A flat gear case on a robot wrist needs its lid, which must keep oil in against an O-ring laid in the case and hold one end of the idler's pin. From the first shaft, x running toward the second, the case follows an 82 mm radius about x = 0 and a 56 mm radius about x = 110. The 20 mm pin stands out 6.5 mm at x = 56 and presses sideways with 2.1 kN; shafts with 28 mm nuts stand out 4 mm at x = 0 and 112, and a gauge with a 14 mm collar and a 16 mm cap at x = -58. The O-ring's groove runs 35 to 38 mm from the line that joins the two shafts' centres, and round its ends. M8 threads lie at (17, ±72), (-62, ±42), (112, ±48) and (149, ±27), the last pair also holding a flat bracket on the lid; 50 a year.

The pin decides the thickness. Its blind seat is 7.5 mm deep, 1 mm more than the pin needs, and a 12 mm plate still leaves 4.5 mm closed above it. The pressure in the seat is 2,100 / (20 x 6.5) = 16 MPa, easy for 6061-T6.

The lid is milled from plate. Inside and outline come first, so the pin's seat is true to the screw holes. Two pockets, 32 mm wide and 6 mm deep, clear the turning nuts and leave 2 mm beyond the shaft ends. The rest of the inner face stays flat for the O-ring.

Six screw heads sit in 6 mm deep counterbores that run out through the edge. The two at x = 149 have none, since the bracket needs a flat seat there. A 22 mm hole clears the gauge, and the outer edge has a 2 mm chamfer.

The model, in build123d:

```python
"""Wrist cover."""

import math
from collections import namedtuple
from functools import cache
from build123d import *

X, Y, Z = Vector(1, 0, 0), Vector(0, 1, 0), Vector(0, 0, 1)
LEAD = 0.5  # lead-in chamfer
CLEAR = {3: 3.4, 4: 4.5, 5: 5.5, 6: 6.6, 8: 9, 10: 11, 12: 13.5, 16: 17.5, 20: 22, 24: 26}


def polar(r, angle):
    return r * math.cos(math.radians(angle)), r * math.sin(math.radians(angle))


def facing(at, way, x=None):
    """A plane at a point with its z along way; its x is the part's x where it can be, else the part's y."""
    way = Vector(way).normalized()
    x = Vector(x) if x is not None else Y if abs(way.X) > 0.99 else X
    return Plane(origin=at, x_dir=x - way * x.dot(way), z_dir=way)


def on(at, way, x=None):
    return Location(facing(at, way, x))


def rod(d, at, way, length, d2=None):
    """A cylinder or cone from a point along a direction."""
    if d2 is None:
        return Solid.make_cylinder(d / 2, length, facing(at, way))
    return Solid.make_cone(d / 2, d2 / 2, length, facing(at, way))


def polygon(points, radius=0):
    """A sketch through corner points, rounded by one radius."""
    area = sum(a[0] * b[1] - b[0] * a[1] for a, b in zip(points, [*points[1:], points[0]]))
    with BuildSketch(mode=Mode.PRIVATE) as shape:
        Polygon(*(points if area > 0 else points[::-1]), align=None)
        if radius:
            fillet(shape.vertices(), radius)
    return shape.sketch


def slot_shape(length, width, high, at):
    with BuildSketch(mode=Mode.PRIVATE) as outline:
        SlotOverall(length, width)
    return Solid.extrude(at * outline.face(), at.z_dir * high)


def spun(points, at=(0, 0, 0), way=Z, radius=0):
    """A solid of revolution through (radius, height) points; corners off the axis may be rounded."""
    face = polygon(points).face()
    if radius:
        face = face.fillet_2d(radius, [v for v in face.vertices() if v.X > 0 and points[0][1] != round(v.Y, 3) != points[-1][1]])
    return on(at, way) * Solid.revolve(Plane.XZ * face, 360, Axis.Z)


Cut = namedtuple("Cut", "kind at way d depth rough pitch tip lead run", defaults=(0, 0, 0, (LEAD, LEAD), None))


def bored(at, way, d, depth, cored=0):
    return [Cut("bore", Vector(at), way, d, depth, cored)]


def seat(at, way, d, depth, cored=0, lead=(LEAD, LEAD)):
    """An H7 bore with a lead-in."""
    return [Cut("seat", Vector(at), way, d, depth, cored, lead=lead)]


def drilled(points, way, d, depth, pointed=False):
    return [Cut("drill", Vector(p), way, d, depth, tip=0.3 * d * pointed) for p in points]


def machine(cuts):
    """Takes faces, bores and holes out of the piece being built."""
    holes = []
    for c in cuts:
        if c.kind == "face":
            add(rod(c.d, c.at, c.way, c.depth + 1), mode=Mode.SUBTRACT)
            continue
        if c.kind == "back":
            add(rod(c.d, c.at, -c.way, c.depth) - rod(c.rough, c.at, -c.way, c.depth), mode=Mode.SUBTRACT)
            continue
        if c.kind == "side":
            add(slot_shape(c.run.length + c.d, c.d, c.depth, facing(c.at + c.run / 2, -c.way, c.run)), mode=Mode.SUBTRACT)
            continue
        r = c.d / 2
        mouth = [(r + c.lead[0], 1), (r + c.lead[0], 0), (r, -c.lead[1])] if c.kind == "seat" else [(r, 1)]
        core, past = (r - c.pitch / 2, 2 * c.pitch) if c.kind == "tap" else (r - 0.1, 1) if c.kind == "ream" else (0, 0)
        floor = [(core, -c.depth), (core, -c.depth - past)] if past else []
        tool = spun([(0, 1), *mouth, (r, -c.depth), *floor, (0, -c.depth - past - c.tip)], c.at, c.way)
        if c.kind in ("bore", "seat"):
            add(tool, mode=Mode.SUBTRACT)
        else:
            holes.append(tool)
    if holes:
        add(holes, mode=Mode.SUBTRACT)


A5_GAUGE_X = -58
CROSS_X = 112
CASE_SCREWS = [(112, 48), (149, 27), (149, -27), (112, -48)]
COVER_SCREWS = [(17, 72), (-62, 42), (-62, -42), (17, -72)]
NEEDLE = (20, 24, 13)
COVER_T = 12
COVER_SEAT = 6
OVAL = ((0, 82), (110, 56))
IDLER_SEAT = 6.5  # the idler's pin stands in blind bores of case and cover
COVER_EDGE = 2
COVER_CUTS = [
    *seat((CROSS_X / 2, 0, 0), -Z, NEEDLE[0], IDLER_SEAT + 1), *[c for x in (0, CROSS_X) for c in bored((x, 0, 0), -Z, 32, 6)],
    *drilled([(*p, 0) for p in CASE_SCREWS + COVER_SCREWS], -Z, CLEAR[8], COVER_T + 0.5), *drilled([(A5_GAUGE_X, 0, 0)], -Z, 22, COVER_T + 0.5),
    *[c for p in CASE_SCREWS[::3] + COVER_SCREWS for c in bored((*p, COVER_T), Z, 24, COVER_T - COVER_SEAT, cored=CLEAR[8])],
]


def oval():
    (xa, ra), (xb, rb) = OVAL
    lean = math.degrees(math.acos((ra - rb) / (xb - xa)))
    (a, b), (c, d) = [[(x + polar(r, s * lean)[0], polar(r, s * lean)[1]) for s in (1, -1)] for x, r in OVAL]
    with BuildSketch(mode=Mode.PRIVATE) as outline:
        with BuildLine():
            ThreePointArc(a, (xa - ra, 0), b)
            Line(b, d)
            ThreePointArc(d, (xb + rb, 0), c)
            Line(c, a)
        make_face()
    return outline.sketch


@cache
def make_wrist_cover():
    with BuildPart() as cover:
        extrude(oval(), COVER_T, dir=Z)
        chamfer(cover.edges().group_by(Axis.Z)[-1], COVER_EDGE)
        machine(COVER_CUTS)
    return cover.part


result = make_wrist_cover()
```
